The lid of an instrument's sample chamber turns on two 3 mm pins, and this part ties them to the plastic housing. Taking the middle of the pin axis as datum, the pins are held 51 mm to either side, in slots about 2.7 mm wide in the lid; the housing offers four bosses for 3.5 mm tapping screws, which end 10 mm below the axis, 41 mm to either side and 13 and 32 mm behind it, and the chamber's rim begins 8 mm in front. The housing's roof lies between bosses and pins: its slots for the eyes are 2.9 mm wide and reach from 3.8 mm in front of the axis to 8.9 mm behind it, and 38 mm behind the axis its underside is 2.5 mm below it. If a hand goes on pushing the fully open lid with 5 N, 139 mm from the axis, the lid levers over an edge 4.2 mm up the lid from the axis and pulls the pins forward with 5 x 139 / 4.2 - 5 = 160 N together; spills and 70% ethanol can reach the part, and 1,000 a year are needed.

The 160 N comes from leverage, so the pins need metal eyes and a long foot. I cut one blank from 2 mm stainless steel, which stands spills and ethanol uncoated, and bend up its two sides. As both eyes belong to one channel, they stay in line over 102 mm.

Each pin presses on its eye with 80 / (3 x 2) = 13 MPa, which is little for this steel. The 2 mm ears also pass the lid's slots with play. Behind each eye a 45° slope runs down into a side wall that goes on to the rear end, so the pull is taken edgewise by the sheet.

The foot lies under the bosses and is screwed from below. Its two rows of holes are 19 mm apart, so the tilting moment puts 160 x 10 / 19 = 84 N on a row, or 42 N on a screw. A single row would have nothing but the rims of its own bosses to lever against.

The model, in build123d:

```python
"""Hinge bracket. A channel on two rows of screws, which bears the open lid's leverage.
The origin is on the foot's upper face, 10 mm below the middle of the pin axis; x runs along the axis, y to the rear, z up."""

from math import cos, radians, tan
from build123d import *

HINGE_Z = 237
HINGE_R = 3.5
EAR_X = 51
HINGE_FOOT = 227
HINGE_T = 2
HINGE_L = 38
HINGE_SCREWS = [(x, y) for x in (-41, 41) for y in (13, 32)]  # from the middle of the hinge
CENTRE = [(0, 0)]
CUT = Mode.SUBTRACT


def outline(points):
    """A face through (x, y) or, with a rounded corner, (x, y, radius)."""
    face = Face(Wire.make_polygon([p[:2] for p in points]))
    for x, y, radius in (p for p in points if len(p) == 3):
        face = face.fillet_2d(radius, [face.vertices().sort_by_distance((x, y, 0))[0]])
    return face if face.normal_at().Z > 0 else -face


def prism(points, z0, z1, on=Plane.XY, mode=Mode.ADD):
    extrude(on.offset(z0) * outline(points), z1 - z0, mode=mode)


def slab(w, l, z0, z1, at=CENTRE, on=Plane.XY, r=0, taper=0, mode=Mode.ADD):
    """Rectangles w x l at z0, drawn to z1."""
    with BuildSketch(on.offset(z0)) as s, Locations(*at):
        RectangleRounded(w, l, r) if r else Rectangle(w, l)
    extrude([face if z1 > z0 else -face for face in s.sketch.faces()], abs(z1 - z0), taper=taper, mode=mode)


def boss(d, z0, z1, at=CENTRE, on=Plane.XY, taper=0, mode=Mode.ADD):
    """Circles of d at z0, drawn to z1."""
    length, feet = abs(z1 - z0), [Plane(on.from_local_coords((x, y, z0)), on.x_dir, on.z_dir * (z1 - z0)) for x, y in at]
    add([Solid.make_cone(d / 2, d / 2 - length * tan(radians(taper)), length, foot) if taper else Solid.make_cylinder(d / 2, length, foot) for foot in feet], mode=mode)


def hole(d, z0, z1, at=CENTRE, on=Plane.XY, taper=0):
    boss(d, z0, z1, at, on, taper, CUT)


def fold(x, y, turn, width, t, angle=90, on=Plane.XY):
    """A bend of radius t up from the edge of a sheet that lies under a plane; gives the inner plane of the wall after it."""
    root = on.location * Pos(x, y, t) * Rot(0, 0, turn)
    revolve(root * Pos(0, 0, -1.5 * t) * Face.make_rect(width, t, Plane.XZ), Axis(root.position, Plane(root).x_dir), angle)
    return Plane(root * Rot(angle, 0, 0) * Pos(0, 0, -t))


t, rise, front = HINGE_T, HINGE_Z - HINGE_FOOT, -HINGE_R
half, middle, nose = EAR_X - 1.5 * t, (HINGE_L + front) / 2, HINGE_R * cos(radians(45))
with BuildPart() as p:
    slab(2 * half, HINGE_L - front, -t, 0, [(0, middle)])
    hole(3.8, -t, 0, HINGE_SCREWS)
    for s in (-1, 1):
        fold(s * half, middle, -90 * s, HINGE_L - front, t)
        side = s * EAR_X - t / 2, s * EAR_X + t / 2
        prism([(front, t), (HINGE_L, t), (HINGE_L, rise - 3, 1), (2 * nose + 3, rise - 3, 2), (nose, rise + nose), (front, rise)], *side, Plane.YZ)
        boss(2 * HINGE_R, *side, [(0, rise)], Plane.YZ)
        hole(3.2, *side, [(0, rise)], Plane.YZ)

result = p.part
```
